The nose of a display racing quadcopter needs a dummy camera that looks forward and up at 45°, as on a racer. It has no function but to be recognised.

Datum: the centre of the two keys that hold it.

- Two upright plates flank it, 9 mm apart. Each has a key on its inner face, 8 mm high, 1.2 mm fore and aft, and 1 mm proud. The plates are glued to its sides first, and the three then go into the base together.
- The base lies 6.5 mm below the datum and must not be touched. The upper plate lies 8 mm above.
- A lens disc, 4 mm across, sits in the front face and needs 1.2 mm of depth.
- The tilt must stay within 2°.
- It should stand out from black neighbours without paint.
- 50 a year; the workshop has a single-colour 3D printer.

I start from a square block, 10.6 mm a side, turned 45°. On its corner it would be 15.0 mm high, and there are only 14.5 mm between the plates. I cut the corners to leave 12.4 mm of height and 11 mm of length. That clears the base by 0.3 mm and the upper plate by 1.8 mm.

It prints in red PLA on its back with the lens seat up, so the seat needs no support. The core can be sparse, since it carries little load.

The keyways are 8.2 x 1.4 mm and 1.2 mm deep, cut at 45° to the block so that they stand upright once it is tilted. Their 0.2 mm of play lets the tilt err by 1.4°. The cut corners are unequal, so the lens seat, 4.3 mm across, is moved 0.4 mm up the face, close to its middle.

The model, in build123d:

```python
"""Camera. The lens looks along +z.

The origin is the block's centre. The datum, the centre of the two keys, is at
(0.92, 0, -0.92): 1.3 mm straight behind the origin once the camera is tilted.
"""

from build123d import *

GLUE_PLAY = 0.3  # across a printed socket
PUSH_PLAY = 0.2  # across a printed socket that clocks its piece
LEAD_IN = 0.3  # chamfer on pins, sockets and bed edges
SOCKET_DEPTH = 1.2
CAMERA_X = -11.1
CAMERA_TILT = 45
CAMERA_SIDE, CAMERA_W = 10.6, 9
CAMERA_L, CAMERA_H = 11, 12.4
LENS_D = 4
LENS_OFFSET = 0.4  # up the face from the block's axis
CHEEK_X = -9.8
KEY_L = 8
KEY_W = 1.2
UNDER_TOP = (Align.CENTER, Align.CENTER, Align.MAX)


def slot_cutter(length, width, depth):
    """A square-cornered socket that goes down from z = 0, with a lead-in at its mouth."""
    with BuildPart() as cutter:
        with BuildSketch() as mouth:
            Rectangle(length + 2 * LEAD_IN, width + 2 * LEAD_IN)
        extrude(mouth.sketch, amount=-LEAD_IN, taper=45)
        Box(length, width, depth, align=UNDER_TOP)
    return cutter.part


keyway = slot_cutter(KEY_W + PUSH_PLAY, KEY_L + PUSH_PLAY, SOCKET_DEPTH)
with BuildPart() as camera:
    with BuildSketch(Plane.XZ):
        Rectangle(CAMERA_SIDE, CAMERA_SIDE)
        Rectangle(CAMERA_L, CAMERA_H, rotation=CAMERA_TILT - 90, mode=Mode.INTERSECT)
    extrude(amount=CAMERA_W / 2, both=True)
    chamfer(camera.edges().filter_by(lambda e: abs(e.center().Y) > CAMERA_W / 4), LEAD_IN)
    with Locations((LENS_OFFSET, 0, CAMERA_SIDE / 2)):
        Hole((LENS_D + GLUE_PLAY) / 2, SOCKET_DEPTH)

    # Keyways for the side plates; they stand upright once the camera is tilted
    with Locations(Location((0, 0, 0), (0, 90 - CAMERA_TILT, 0))):
        with Locations(*[Location((CHEEK_X - CAMERA_X, side * CAMERA_W / 2, 0), (-90 * side, 0, 0)) for side in (-1, 1)]):
            add(keyway, mode=Mode.SUBTRACT)

result = camera.part
```
